When a breaker truck is drawn out of its 12 kV cubicle, this guard must cover six live contact openings by its own weight, and the returning truck must lift it clear. The openings, 76 x 60 mm, lie in a steel wall at x = -210, 0 and 210 mm and at 575 and 850 mm above the floor; two shouldered screws, 14 mm thick, guide the guard at (285, 500) and (-285, 925), with 3 mm under their heads. In service the truck's contacts, 52 mm wide and 44 mm high, reach 138 mm through the middle of the openings, and its chassis, 130 mm high and usable to x = ±330 mm, touches the wall with a rear edge rounded to 10 mm; it then moves 200 mm away. Each opening passes one phase of up to 1,000 A, and 320 guards are needed a year.

The truck itself can work the guard if the guard rides on the chassis. I fold one sheet into a plate with two forward flanges, 650 mm apart, whose lower edges rest on the chassis top.

These edges stay level for 142 mm from the wall. The contacts, 138 mm deep, are out of the plate too at 140.5 mm of travel, as its front face stands 2.5 mm before the wall. By then the chassis's rounded edge has let the plate sink 4.4 mm, which leaves 3.6 of the 8 mm above each contact. Beyond the level part the edges rise at 45 degrees and let it fall 63 mm, which is complete at 200 mm of travel. The fall exceeds the 60 mm openings by 3 mm.

Two slots, 15 mm wide, run on the screws and end the fall. The six openings in the plate match those in the wall when it is raised.

The material is 2 mm aluminium, because steel round single phases would heat. It is laser-cut, folded and powder coated red as a warning, and weighs about 3.7 kg.

A metal guard before live contacts must be earthed, and the coating parts this one from the screws and the chassis. The flange at x = 325 mm therefore has a 6.5 mm hole, 450 mm above the floor when raised and 20 mm behind the flange's front edge. On its outer face a spot 20 mm wide round the hole is masked before coating and stays bare. An M6 bolt there holds the tinned lug of a flexible copper lead of 6 mm2, which hangs outside the flange and ends on the steel wall.

I ask the wall's designer for an M6 press nut at (350, 420), in bare metal. The bolt on the flange stands 30 mm above it when the guard is raised and 33 mm below it after the 63 mm fall. The two are then at most 46 mm apart, so a lead 150 mm long stays slack.

The model, in OpenSCAD:

```openscad
// Shutter. Drawn raised. Its two flanges ride on the chassis and let it fall once the truck's contacts are clear.

$fn = 96;
eps = 0.01;

SIDES = [-1, 1];
PHASES = [-1, 0, 1];
BAY = 750;
SIDE_T = 3;
SHEET = 2;
POLE_PITCH = 210;
CONTACT_WALL_Y = 620;
CONTACT_Z = [575, 850];
PAN_T = 3;
ROLLER_W = 25;
CHASSIS_TOP = 130;
SHUTTER_DROP = 63;
SHUTTER_RAMP = 45;
SHUTTER_DWELL = 142;
GUIDE_Z = [500, 925];
GUIDE_D = 14;
GUIDE_PLAY = 0.5;
EARTH_HOLE_D = 6.5;
EARTH_HOLE_Z = 450;

// Half the clear width between a cubicle's side sheets.
inner = BAY / 2 - SIDE_T / 2;
chassis_half = inner - PAN_T - 0.5 - ROLLER_W;

x = chassis_half - 20;
y = CONTACT_WALL_Y - GUIDE_PLAY - SHEET / 2;
drop = SHUTTER_DROP;
knee = CONTACT_WALL_Y - SHUTTER_DWELL;
run = drop + 15;
front = knee - run;
ramp_top = CHASSIS_TOP + run * tan(SHUTTER_RAMP);
top = GUIDE_Z[1] + drop + 25;

// A rectangle about its middle.
module pad(w, h, r) {
    offset(r) square([w - 2 * r, h - 2 * r], center = true);
}

// A slot with round ends, from centre to centre.
module slot(d, start, end) {
    hull() {
        translate(start) circle(d = d);
        translate(end) circle(d = d);
    }
}

// A rectangle from y0 to y1 with its two far corners rounded.
module round_backed(half, y0, y1, r) {
    hull() {
        translate([-half, y0]) square([2 * half, 1]);
        for (s = SIDES) translate([s * (half - r), y1 - r]) circle(r);
    }
}

// The section of the sheet, bent to an inside radius of its own thickness.
module folded() {
    difference() {
        round_backed(x + SHEET / 2, front, y + SHEET / 2, 2 * SHEET);
        round_backed(x - SHEET / 2, front - eps, y - SHEET / 2, SHEET);
    }
}

// The sketch is drawn in (y, z).
module extrude_x(x0, x1) {
    translate([x0, 0, 0]) rotate([90, 0, 90]) linear_extrude(x1 - x0) children();
}

// The sketch is drawn in (x, z).
module extrude_y(y0, y1) {
    translate([0, y1, 0]) rotate([90, 0, 0]) linear_extrude(y1 - y0) children();
}

module spout_mouths() {
    for (z = CONTACT_Z, p = PHASES)
        translate([p * POLE_PITCH, z]) pad(76, 60, r = 12);
}

module guide_slots() {
    for (i = [0, 1]) {
        u = -SIDES[i] * (POLE_PITCH + 75);
        z = GUIDE_Z[i];
        slot(GUIDE_D + 2 * GUIDE_PLAY, [u, z - 2], [u, z + drop - GUIDE_PLAY]);
    }
}

module shutter() {
    difference() {
        translate([0, 0, CHASSIS_TOP]) linear_extrude(top - CHASSIS_TOP) folded();

        extrude_x(-BAY, BAY) {
            // ramp
            polygon([
                [knee, CHASSIS_TOP], [front, ramp_top], [front - eps, ramp_top],
                [front - eps, CHASSIS_TOP - eps], [knee, CHASSIS_TOP - eps]
            ]);
            polygon([
                [front, 300], [y - 40, 420], [y - 40, top + eps],
                [front - eps, top + eps], [front - eps, 300]
            ]);
        }

        extrude_y(y - SHEET, y + SHEET) {
            spout_mouths();
            guide_slots();
        }

        // for the earth lead's bolt M6, in the right flange only; masked before coating
        extrude_x(0, BAY) translate([y - 20, EARTH_HOLE_Z]) circle(d = EARTH_HOLE_D);
    }
}

shutter();
```
